- Fixed contact of a plug-in unit: takes one phase from the unit's sprung clamp to a cable beside the compartment. 160 A continuous.
- 4,800 a year.
- Datum: the middle of the blade's front end; x right, y rearward.
- The clamp comes from the front and grips both sides of a bar 10 thick and 20 high, over 15 mm. It is plugged many times.
- A sheet wall stands at x 50.5 to 52. The blade passes it at y 42, in an insulating block that is moulded round it and fills x 32 to 86. The block must not let it slip under plugging force or cable pull.
- The cable has an M8 lug, bolted on at x 119.
- Two more phases lie above and below, at 37 mm centres.

The clamp arrives from the front and the cable leaves to the right, so the blade is an L. I bend it from 20 x 10 copper bar. The clamp sets this section; at 160 A it carries only 0.8 A/mm² and stays cool. Between phases 17 mm remain.

Bar this thick needs a generous bend, so the inside radius is 15. The front leg is 42 deep to the other leg's middle, which leaves 22 mm straight before the bend, more than the 15 that the clamp grips.

The long leg ends at x 130, with an 8.4 hole for the lug's bolt at 119. A second hole, 5 across, lies at x 72 inside the block. The plastic flows through it and locks the blade against pull, which a smooth bar would not do.

The blade is silvered, because the contact is made and parted many times. Square edges at its front end would scrape the clamp's contact faces at every plugging, so the two upright edges there are rounded to a radius of 1, before the blade is silvered. Of the 22 mm straight, 21 stay flat, still more than the clamp's 15.

CAD program (OpenSCAD, mm):

```openscad
// Outgoing blade. The drawer's clamp grips one leg; the other takes an M8 lug in the cable way. The origin is the gripped end.

$fn = 96;

BAR = 10;
RISER_Y = [390, 450];
CLAMP_HEIGHT = 20;
OUT_X = 190;
OUT_BEND_Y = 432;
OUT_END_X = 320;
BLADE_HOLES = [[5, 262], [8.4, 309]];  // diameter, x
FRONT_EDGE = 1;  // radius of the front end's upright edges, over which the clamp is pushed

y = OUT_BEND_Y - RISER_Y[0];
end = OUT_END_X - OUT_X;
eps = 0.01;

function arc(centre, r, from, to, steps = $fn / 4) =
    [for (i = [0 : steps])
        let (a = from + (to - from) * i / steps)
        centre + r * [cos(a), sin(a)]];

// Bar of thickness t that follows the middle line from the origin up to y, then along x to end.
// The inside radius of its bend is 1.5 t; edge is the radius of the upright edges at the origin.
module folded(y, end, t, height, edge) {
    inside = 1.5 * t;
    radius = inside + t / 2;  // of the middle line
    centre = [radius, y - radius];
    linear_extrude(height, center = true)
        polygon(concat(
            arc([edge - t / 2, edge], edge, 270, 180),
            arc(centre, inside + t, 180, 90),
            [[end, y + t / 2], [end, y - t / 2]],
            arc(centre, inside, 90, 180),
            arc([t / 2 - edge, edge], edge, 360, 270)
        ));
}

difference() {
    folded(y, end, BAR, CLAMP_HEIGHT, FRONT_EDGE);
    for (hole = BLADE_HOLES)
        translate([hole[1] - OUT_X, y, 0])
            rotate([90, 0, 0])
                cylinder(d = hole[0], h = BAR + 2 * eps, center = true);
}
```
